Each hull of our twin-hull underwater vehicle has a nose made of two thin shell halves. They need something solid near the tip to hold them against 750 N of water load. Measure aft from the nose tip, on the hull axis.

The shells' inside radius is 99.5 mm at 104 mm, 120.2 at 140 and 130.4 at 160, on an arc of 675 mm radius. Three M12 rods on a 72 mm radius come from the hull behind and end at 90 mm. The nuts of a foam stack begin at 216 mm.

On one hull a sonar and a dome collar seat against your front face, at 104 mm. The sonar has two M5 threads on a 24 mm radius and a stem 18 mm across and 30 mm long, with its cable behind. The collar has three M5 threads on a 51 mm radius. Weight this far forward upsets trim. Sea water to 3,000 m; eight a year.

A thick disc does all of this: its rim carries the shells, its face the sonar and collar, and the three rods hold it. Acetal suits it. The disc is about 1.33 litres, so it weighs 0.5 kg in water, where aluminium would weigh 2.2 kg at the worst place for trim. It doesn't corrode either.

It is turned from rod, 36 mm thick, with its rim on the shells' own curve and 0.1 mm clear of them. That thickness gives room for four M6 threads, two for each shell half, drilled square to the sloping rim and 17 mm deep.

A 25 mm bore passes the sonar's stem and cable. The five M5 screws enter from behind in countersunk holes, and three 13.5 mm holes take the rods. The other hull gets the same disc with the sonar and collar holes unused, so there is one part to make and stock.

The model, in CadQuery:

```python
"""Nose bulkhead."""

from math import cos, radians, sin, sqrt
import cadquery as cq

SKIN = 5
NOSE_TIP_R, NOSE_MID_R, NOSE_SLOPES = 60, 680, (40, 13)
NOSE_TIP_SCREWS = (-50, 50)
NOSE_SCREW_SLOPE = 30
TIE_R = 72
NOSE_PLATE_Y = (104, 140)
PITCH = {6: 1}
CLEARANCE = {5: 5.5, 12: 13.5}
SUNK_HEAD = 2.24
COLLAR_SCREW_R = 51
SONAR_SCREW_R = 24


def polar(r, angle, z=0):
    return r * cos(radians(angle)), r * sin(radians(angle)), z


def circle_of(count, start=0):
    return [start + 360 * k / count for k in range(count)]


# The nose's middle arc, which is tangent to the tip's: centre (radius, y)
STEEP = radians(NOSE_SLOPES[0])
NOSE_MID_CENTRE = (
    (NOSE_TIP_R - NOSE_MID_R) * cos(STEEP),
    NOSE_TIP_R + (NOSE_MID_R - NOSE_TIP_R) * sin(STEEP),
)


def nose_radius(y, inset=0):
    r0, y0 = NOSE_MID_CENTRE
    return r0 + sqrt((NOSE_MID_R - inset) ** 2 - (y0 - y) ** 2)


front, back = NOSE_PLATE_Y
rim = [(nose_radius(y, SKIN + 0.1), y) for y in (front, (front + back) / 2, back)]
plate = (
    cq.Workplane("XZ")
    .moveTo(*rim[0])
    .threePointArc(rim[1], rim[2])
    .lineTo(12.5, back)
    .lineTo(12.5, front)
    .close()
    .revolve(360, (0, 0, 0), (0, 1, 0))
)

# Collar and sonar screws, and the tie rods
sunk_points = [polar(COLLAR_SCREW_R, a) for a in circle_of(3, 60)]
sunk_points += [polar(SONAR_SCREW_R, a) for a in (90, 270)]
plate = (
    plate.copyWorkplane(cq.Workplane("XY", origin=(0, 0, back)))
    .pushPoints(sunk_points)
    .cskHole(CLEARANCE[5], SUNK_HEAD * 5, 90)
)
plate = (
    plate.copyWorkplane(cq.Workplane("XY", origin=(0, 0, back)))
    .pushPoints([polar(TIE_R, a) for a in circle_of(3)])
    .hole(CLEARANCE[12])
)

# The threads under a pair of shells; the first shell's crown lies on x.
# A blind thread is drilled three pitches deeper.
slope = radians(NOSE_SCREW_SLOPE)
NOSE_SCREW_Y = NOSE_MID_CENTRE[1] - NOSE_MID_R * sin(slope)
tap_r = nose_radius(NOSE_SCREW_Y) - (SKIN + 0.1) * cos(slope)
tap_z = NOSE_SCREW_Y + (SKIN + 0.1) * sin(slope)
thread_r, thread_depth = 6 / 2, 17
drill_r = (6 - PITCH[6]) / 2
drill_depth = thread_depth + 3 * PITCH[6]

for crown in (0, 180):
    for screw in NOSE_TIP_SCREWS:
        angle = crown + screw
        # local y points out of the hole
        section = cq.Plane(
            origin=polar(tap_r, angle, tap_z),
            xDir=polar(sin(slope), angle, cos(slope)),
            normal=polar(1, angle + 90),
        )
        tap = (
            cq.Workplane(section)
            .polyline([
                (0, 1),
                (thread_r, 1),
                (thread_r, -thread_depth),
                (drill_r, -thread_depth),
                (drill_r, -drill_depth),
                (0, -drill_depth - 0.6 * drill_r),
            ])
            .close()
            .revolve(360, (0, 0, 0), (0, 1, 0))
        )
        plate = plate.cut(tap)

result = plate
```
